What's needed is the rear cover of a hollow joint motor. It protects the encoder, holds a fixed tube on the axis and carries a cable gland. Heights start at the motor housing's end face.

The housing is 78 mm across, with a 59.97 mm spigot 2 mm high and three M3 threads, 6.5 mm deep, on a 69 mm circle at 60, 180 and 300 degrees. The encoder is 56 mm across and reaches 20 with its screw heads; its socket arm leaves sideways at 25 degrees, 11.4 mm wide, from 2 to 12. The rotor ends at 23 and turns at 6,000 rpm. The tube is 24 mm outside and 178 mm long, with its upper end at 34; a plastic guide steadies its lower end with 0.15 mm of play all round. It must stay centred, because the rotor's bore clears it by only 0.5 mm, and it will be bonded in. The gland has an M32 × 1.5 stud 8 mm long and grips the robot's harness, so it gets tugged during service. Indoors, dry. Two per robot, 1,000 a year.

Spigot, tube and gland share one axis, so the cover is turned from 6061-T6, then drilled, notched and anodised black.

A 60 mm bore fits over the spigot, and the outside matches the housing's 78 mm. The roof starts at 25, which leaves 2 mm over the rotor, and is 5 mm thick. The tube's seat is 24.05 mm in diameter and 6 mm long, from 25 to 31: a close slip fit that centres the tube's upper end. It's too short to hold the tube square: 0.05 mm of play over the 5.5 mm above the lead-in lets the lower end, 172 mm away, swing 172 × 0.05 / 5.5 = 1.6 mm, and the rotor would rub. So a jig that locates on the 60 mm bore and sits flat against the face round it, as the housing does, holds the lower end within 0.1 mm of the axis while the adhesive sets.

Above the roof a 42 mm boss rises to 43 and holds the M32 thread. The gland's stud ends at 35, 1 mm above the tube, so tightening it can't push the tube out.

The 9 mm side wall has room for three counterbores, 6.5 mm wide, that put the M3 heads at height 25, below the top face. A notch 12 mm wide and 12.5 mm high lets the cover go on past the encoder's socket arm.

The part in build123d (millimetres):

```python
"""Encoder cover. The motor housing's end face, where the brief's heights start, lies at z = 144."""

import math
from build123d import *

LEAD_IN = 0.5
CORE = {3: 2.5, 4: 3.3, 5: 4.2, 6: 5, 8: 6.8, 10: 8.5, 32: 30.5}
CLEAR = {3: 3.4, 4: 4.5, 5: 5.5, 6: 6.6, 8: 9, 10: 11}
COUNTERBORE = {3: 6.5, 4: 8, 5: 10, 6: 10.5, 8: 14}


def ring(circle, count, first=0):
    """Places on a bolt circle."""
    turns = [math.radians(first + 360 * k / count) for k in range(count)]
    return [(circle / 2 * math.cos(t), circle / 2 * math.sin(t)) for t in turns]


HOUSING_D = 78
HOUSING_TOP = 144
HOUSING_PILOT_D = 60
ENCODER_TURN = 25
CAP_TOP, CAP_T, CAP_BOSS_D, CAP_BOSS_TOP, CAP_SCREWS, CAP_NOTCH = 174, 5, 42, 187, ring(69, 3, 60), (12, 12.5)
TUBE_D = 24
TUBE_SEAT_TOP = 175
GLAND_D = 32
GLAND_THREAD = 9


def at(places, z=0):
    return [(x, y, z) for x, y in places]


def chamfered(profile):
    """The (radius, z) corners of a turned profile given as (diameter, z) or (diameter, z, chamfer)."""
    plain = [Vector(p[0] / 2, p[1]) for p in profile]
    points = []
    for k, (p, given) in enumerate(zip(plain, profile)):
        neighbours = (plain[k - 1], plain[(k + 1) % len(plain)])
        points += [p + (n - p).normalized() * given[2] for n in neighbours] if len(given) > 2 else [p]
    return [(p.X, p.Y) for p in points]


def half_section(profile):
    return Face(Wire.make_polygon([(r, 0, z) for r, z in chamfered(profile)]))


def encoder_cover_profile(thread=GLAND_D):
    runout = CAP_BOSS_TOP - GLAND_THREAD
    return [(HOUSING_PILOT_D, HOUSING_TOP, LEAD_IN), (HOUSING_D, HOUSING_TOP, LEAD_IN), (HOUSING_D, CAP_TOP, LEAD_IN), (CAP_BOSS_D, CAP_TOP),
            (CAP_BOSS_D, CAP_BOSS_TOP, 1), (GLAND_D + 2 * LEAD_IN, CAP_BOSS_TOP), (thread, CAP_BOSS_TOP - LEAD_IN - (GLAND_D - thread) / 2), (thread, runout),
            (CORE[GLAND_D], runout - LEAD_IN), (CORE[GLAND_D], TUBE_SEAT_TOP), (TUBE_D + 0.05, TUBE_SEAT_TOP), (TUBE_D + 0.05, CAP_TOP - CAP_T, LEAD_IN), (HOUSING_PILOT_D, CAP_TOP - CAP_T)]


with BuildPart() as cover:
    revolve(half_section(encoder_cover_profile()), Axis.Z)
    with Locations(*at(CAP_SCREWS, CAP_TOP)):
        CounterBoreHole(CLEAR[3] / 2, COUNTERBORE[3] / 2, CAP_T)
    with Locations(Pos(0, 0, HOUSING_TOP) * Rot(0, 0, ENCODER_TURN)):  # notch for the encoder's socket
        Box(HOUSING_D, *CAP_NOTCH, align=(Align.MIN, Align.CENTER, Align.MIN), mode=Mode.SUBTRACT)

result = cover.part
```
